Proximity switches on a sliding carriage tell a robot where it is along its beam. Each needs a target on the beam's top.

- Switches: inductive, M12, range 4 mm on steel. Their faces pass 12 mm above the beam's top.
- The beam is steel too, with a 5 mm wall that can be tapped, and must not be seen.
- Neighbouring tracks lie 18 mm apart.
- Two targets mark working places, each to be recognised over at least 180 mm of travel.
- Two mark the ends: tripped 50 mm before a 20 mm rubber buffer, and still tripped with it squashed.
- 240 a year, in oily air.

A 10 mm high bar brings steel to 2 mm from the switch, half its range. The bare beam stays 12 mm away, three times the range, and is not seen.

The bar is 12 mm wide, as wide as the switch, which leaves 6 mm sideways to a switch on the neighbouring track. One length of 200 mm serves all four places: it covers the working band, and at the ends it far exceeds the 70 mm that the carriage can still run. So there is one piece to saw and stock.

It is S235 flat bar, sawn, drilled and zinc plated. Two M4 countersunk screws, 160 mm apart, go into the beam's wall. Their heads must lie flush because the switch passes so close. The 9 mm countersinks leave 1.5 mm on each side of the bar.

CAD program (build123d, mm):

```python
"""Dog."""

import math
from collections import namedtuple
from functools import cache
from build123d import *

PLATEN_Z = 190  # at mid-stroke the gripper hangs this far below the platen
FOOT_T = 15
COLUMN_H = 255
FLANGE_T = 10
FLANGE_Z = FOOT_T + COLUMN_H
SUPPORT_Z = FLANGE_Z + 2 * FLANGE_T
SUPPORT_H = 125
TOP_T = 15
BEAM_X0, BEAM_X1 = -140, 1310
BEAM_H = 90
BEAM_Z = SUPPORT_Z + SUPPORT_H + TOP_T
CAP_T = 8
DOG_L, DOG_W, DOG_H, DOG_PITCH = 200, 12, 10, 160
ZONES = (-530, 410)  # the traverse's middle places over the mould and over the chute: only there may the arm come down
TRAVERSE_BRAKE = 50
Buffer = namedtuple("Buffer", "d high m stud")
BIG_BUFFER = Buffer(25, 20, 6, CAP_T)
CARRIAGE_X0 = 503
CARRIAGE_X1 = 785
ZONE_SWITCHES, LIMIT_SWITCHES = ((520, -44), (765, 26)), ((692, 44), (555, -26))  # x and y: each has a track and a dog of its own
TRAVERSE_RANGE = [BEAM_X0 + BIG_BUFFER.high - CARRIAGE_X0, BEAM_X1 - BIG_BUFFER.high - CARRIAGE_X1]
PITCH = {3: 0.5, 4: 0.7, 5: 0.8, 6: 1, 8: 1.25, 10: 1.5, 12: 1.75, 16: 2}
CORE = {3: 2.5, 4: 3.3, 5: 4.2, 6: 5, 8: 6.8, 10: 8.5}
CLEAR = {3: 3.4, 4: 4.5, 5: 5.5, 6: 6.6, 8: 9, 10: 11, 12: 13.5, 16: 18}
COUNTERBORE = {4: 8, 5: 10, 6: 11, 8: 15}
CAP_HEAD = {3: 5.5, 4: 7, 5: 8.5, 6: 10, 8: 13, 10: 16, 16: 24}
BUTTON_HEAD = {3: (5.7, 1.65), 4: (7.6, 2.2), 5: (9.5, 2.75), 6: (10.5, 3.3)}
SOCKET = {3: 2.5, 4: 3, 5: 4, 6: 5, 8: 6, 10: 8, 16: 14}
SMALL_SOCKET = {3: 2, 4: 2.5, 5: 3, 6: 4, 8: 5}
FLATS = {4: 7, 5: 8, 6: 10, 8: 13, 10: 16, 12: 18}
RIGHT = (1, 0, 0)
BACK = (0, 1, 0)
UP = (0, 0, 1)
STAND, HANG = (Align.CENTER, Align.CENTER, Align.MIN), (Align.CENTER, Align.CENTER, Align.MAX)
SIDES = (-1, 1)


def spot(x, y, z, up=UP, along=None):
    """A place whose z points along up."""
    return Location(Plane((x, y, z), x_dir=along or (BACK if up[0] else RIGHT), z_dir=up))


def at(x, y, z, up=UP, along=None):
    """A place in the robot."""
    return spot(x, y, z + PLATEN_Z, up, along)


def within(place, places):
    """Places in the robot, as the piece that stands at place has them."""
    return [place.inverse() * other for other in places]


def lower(places, depth):
    return [place * Pos(0, 0, -depth) for place in places]


def rod(d, z0, z1, place=Location(), mode=Mode.ADD):
    with Locations(place * Pos(0, 0, (z0 + z1) / 2)):
        Cylinder(d / 2, abs(z1 - z0), mode=mode)


def drill(places, d, deep):
    with Locations(*places):
        Cylinder(d / 2, deep, align=HANG, mode=Mode.SUBTRACT)


def countersink(places, d, mouth):
    with Locations(*places):
        Cone(d / 2, mouth / 2, (mouth - d) / 2, align=HANG, mode=Mode.SUBTRACT)


def tap(places, m, deep):
    """A blind thread, with the core hole two pitches deeper."""
    drill(places, m, deep)
    drill(places, CORE[m], deep + 2 * PITCH[m])


def hexagon(flats, z0, z1, mode=Mode.ADD):
    with BuildSketch(Plane.XY.offset(z0)) as sketch:
        RegularPolygon(flats / 2, 6, major_radius=False)
    extrude(sketch.sketch, z1 - z0, mode=mode)


CAP = "ISO4762"
BUTTON = "ISO7380"
FLUSH = "ISO10642"


class Screws:
    """A set of like screws: where their heads bear, how much they clamp, and how deep they are sunk."""

    def __init__(self, kind, m, length, grip, seats, sink=0):
        self.kind, self.m, self.length, self.grip, self.seats, self.sink = kind, m, length, grip, seats, sink

    @property
    def screw(self):
        return make_screw(self.kind, self.m, self.length)

    def holes(self, place):
        """Cuts their clearance holes in the piece that stands at place."""
        seats = within(place, self.seats)
        drill(seats, CLEAR[self.m], self.grip)
        if self.sink:
            drill(lower(seats, -self.sink), COUNTERBORE[self.m], self.sink)
        if self.kind == FLUSH:
            countersink(seats, CLEAR[self.m], 2.24 * self.m)

    def threads(self, place, through=0):
        """Cuts their threads, blind or through a wall."""
        mouths = lower(within(place, self.seats), self.grip)
        if through:
            drill(mouths, self.m, through)
        else:
            tap(mouths, self.m, math.ceil(self.length - self.grip + 1.5 * PITCH[self.m]))


def limit_dogs(stroke, brake, length):
    """The axis's places at which its two limit switches stand over the middles of their dogs."""
    return [end + side * (length / 2 - brake) for side, end in zip(SIDES, stroke)]


DOGS_AT = [at(x + middle, y, BEAM_Z + BEAM_H) for (x, y), middle in zip(ZONE_SWITCHES + LIMIT_SWITCHES, [*ZONES, *limit_dogs(TRAVERSE_RANGE, TRAVERSE_BRAKE, DOG_L)])]
DOG_SCREWS = Screws(FLUSH, 4, 16, DOG_H, [dog * Pos(side * DOG_PITCH / 2, 0, DOG_H) for dog in DOGS_AT for side in SIDES])


@cache
def make_screw(kind, m, length):
    with BuildPart() as screw:
        rod(m, -length, 0)
        chamfer(screw.edges().group_by(Axis.Z)[0], 0.1 * m if m < 6 else 0.6)
        if kind == CAP:
            rod(CAP_HEAD[m], 0, m)
            chamfer(screw.edges().group_by(Axis.Z)[-1], 0.08 * m)
            hexagon(SOCKET[m], 0.45 * m, m, Mode.SUBTRACT)
        elif kind == BUTTON:
            d, high = BUTTON_HEAD[m]
            with BuildSketch(Plane.XZ):
                with BuildLine():
                    Polyline((0.4 * m, high), (0, high), (0, 0), (d / 2, 0), (d / 2, 0.15 * high))
                    RadiusArc((d / 2, 0.15 * high), (0.4 * m, high), -0.6 * d)
                make_face()
            revolve(axis=Axis.Z)
            hexagon(SMALL_SOCKET[m], 0.3 * high, high, Mode.SUBTRACT)
        elif kind == FLUSH:
            Cone(m / 2, 1.12 * m, 0.62 * m, align=HANG)
            hexagon(SMALL_SOCKET[m], -0.4 * m, 0, Mode.SUBTRACT)
        else:
            hexagon(FLATS[m], 0, 0.625 * m)
    return screw.part


with BuildPart() as dog:
    Box(DOG_L, DOG_W, DOG_H, align=STAND)
    DOG_SCREWS.holes(DOGS_AT[0])

result = dog.part
```
